Design the manifold that joins pump, tank and lift cylinders of an electric stacker. 300 a year.

- Four screw-in cartridges, M20 x 1.5: relief, lowering, holding, hand lowering. Each has a side port between 15 and 29 mm below its seat, and a 12 mm nose that seals at 41 and ends at 46. Coils are 36 mm wide.
- Pump line: through a check valve in its port's fitting, to the noses of relief, lowering and holding valve.
- Tank line 1: from the sides of relief and lowering valve.
- Cylinder line: to the sides of holding and hand valve.
- Tank line 2: from the hand valve's nose.
- A pressure sensor reads the cylinder line.
- All five ports G 3/8 to ISO 1179-1.
- Pump flow 22 L/min; lowering flow up to 40 L/min; relief at 175 bar.
- It hangs on a vertical steel wall with two M8 threads, level and 80 mm apart. All cartridges must come out toward the fitter.

With all four cartridges in one row on the front face, the circuit needs only straight drillings at two depths. Side ports meet a gallery 24 mm below the seats, noses one at 55 mm. A pitch of 40 mm leaves 4 mm between coils.

The pump's gallery enters from the left and stops at the third cavity. Tank line 1 enters in front of it and stops at the second. The cylinder line comes from the right and stops at the third. No gallery needs a plug. At 10 mm bore, the pump's 22 L/min flow at 4.7 m/s. Lowering sends up to 40 L/min through the same bore at 8.5 m/s; that costs some 0.3 bar a turn, which the load's own pressure covers.

That gives a block of 180 x 80 x 80 mm. The galleries' walls are 21 mm between levels, ample for 6061-T6 at 175 bar, and aluminium drills fast. It is sawn from bar; cavities and ports are machined, with the nose bores reamed for their O-rings and every seat spot-faced 1 mm deep. Two 9 mm holes run through, 28 mm below the row, clear of all oil.

The part in FreeCAD (millimetres):

```python
"""Valve block, drawn on its back: z = 0 lies on the wall, z points toward the fitter and y up."""

import math
import FreeCAD as App
import Part
from FreeCAD import Vector

VALVE_SIZE = (180, 80, 80)
VALVE_PITCH = 40
VALVE_SCREWS = [(-40, -28), (40, -28)]
G38, G38_PITCH = 16.66, 1.337  # G 3/8 ports
PORT, SPOT_FACE, PORT_FACE = [(G38, 13, G38_PITCH), (15.25, 17, "drill")], 1, 26  # ISO 1179-1, with its spot face
CLEAR = {3: 3.4, 4: 4.5, 5: 5.5, 6: 6.6, 8: 9, 10: 11, 12: 13.5, 16: 17.5, 20: 22}


def on(way, level, points):
    """Places on a face that looks along way, at that level; points give the other two coordinates."""
    axis, sign = "xyz".index(way[1]), 1 if way[0] == "+" else -1
    normal = Vector(*[sign * (k == axis) for k in range(3)])
    turn = App.Rotation(Vector(0, 0, 1), normal)
    return [App.Placement(Vector(*p[:axis], level, *p[axis:]), turn) for p in points]


def lifted(places, by):
    return [p * App.Placement(Vector(0, 0, by), App.Rotation()) for p in places]


def turned(points):
    """Revolves a profile (radius, z) about z."""
    corners = [Vector(r, 0, z) for r, z in points]
    profile = Part.Face(Part.makePolygon([*corners, corners[0]]))
    return profile.revolve(Vector(0, 0, 0), Vector(0, 0, 1), 360)


def hole(d, depth):
    """A flat-bottomed hole of that depth."""
    return Part.makeCylinder(d / 2, depth, Vector(0, 0, -depth))


def drilled(d, depth, point=118):
    """A blind hole that ends in the drill's point."""
    return turned([(0, 0), (d / 2, 0), (d / 2, -depth), (0, -depth - d / 2 / math.tan(math.radians(point / 2)))])


def bored(body, bores):
    """Stepped holes, each as its places and its steps: diameter, depth, and "flat", "drill", "cone" (of 60 degrees), "ream" or the pitch of a thread."""
    for places, steps in bores:
        for d, depth, kind in steps:
            if kind in ("drill", "cone"):
                tool = drilled(d, depth, 60 if kind == "cone" else 118)
            else:
                tool = hole(d, depth)
            for place in places:
                body = body.cut(tool.transformed(place.toMatrix()))
    return body.removeSplitter()


def spot_faces(seats, d):
    return lifted(seats, SPOT_FACE), [(d, SPOT_FACE, "flat")]


VALVE_W, VALVE_H, VALVE_DEPTH = VALVE_SIZE
SIDE_LEVEL, NOSE_LEVEL = VALVE_DEPTH - 25, VALVE_DEPTH - 56
RELIEF_X, LOWERING_X, HOLDING_X, EMERGENCY_X = VALVE_XS = [(k - 1.5) * VALVE_PITCH for k in range(4)]
PORT_X, PORT_Y = VALVE_W / 2 - SPOT_FACE, VALVE_H / 2 - SPOT_FACE
CAVITIES = on("+z", VALVE_DEPTH - SPOT_FACE, [(x, 0) for x in VALVE_XS])
MOUTH_RING = (20, 2)
NOSE_END = 46
CAVITY = [(24.8, 0.8 * MOUTH_RING[1], "flat"), (20, 15, 1.5), (18.5, 32, "drill"), (16, 32, "cone"), (12, NOSE_END + 2, "ream"), (11.8, 61, "drill")]
PORT_P, PORT_T1 = on("-x", -PORT_X, [(0, NOSE_LEVEL), (0, SIDE_LEVEL)])
PORT_A = on("+x", PORT_X, [(0, SIDE_LEVEL)])[0]
PORT_T2, SENSOR_PORT = on("+y", PORT_Y, [(EMERGENCY_X, NOSE_LEVEL), (HOLDING_X, SIDE_LEVEL)])
VALVE_BORES = [
    spot_faces(CAVITIES, 33), (CAVITIES, CAVITY), spot_faces([PORT_P, PORT_T1, PORT_A, PORT_T2, SENSOR_PORT], PORT_FACE),
    ([PORT_P], [*PORT, (10, PORT_X + HOLDING_X - 1, "drill")]), ([PORT_T1], [*PORT, (10, PORT_X + LOWERING_X, "drill")]), ([PORT_A], [*PORT, (10, PORT_X - HOLDING_X, "drill")]),
    ([PORT_T2, SENSOR_PORT], [*PORT, (6, PORT_Y - 2, "drill")]), (on("+z", VALVE_DEPTH, VALVE_SCREWS), [(CLEAR[8], VALVE_DEPTH + 0.2, "drill")])]

valve = Part.makeBox(*VALVE_SIZE, Vector(-VALVE_W / 2, -VALVE_H / 2, 0))
valve = bored(valve, VALVE_BORES)

result = valve
Part.show(result)
```
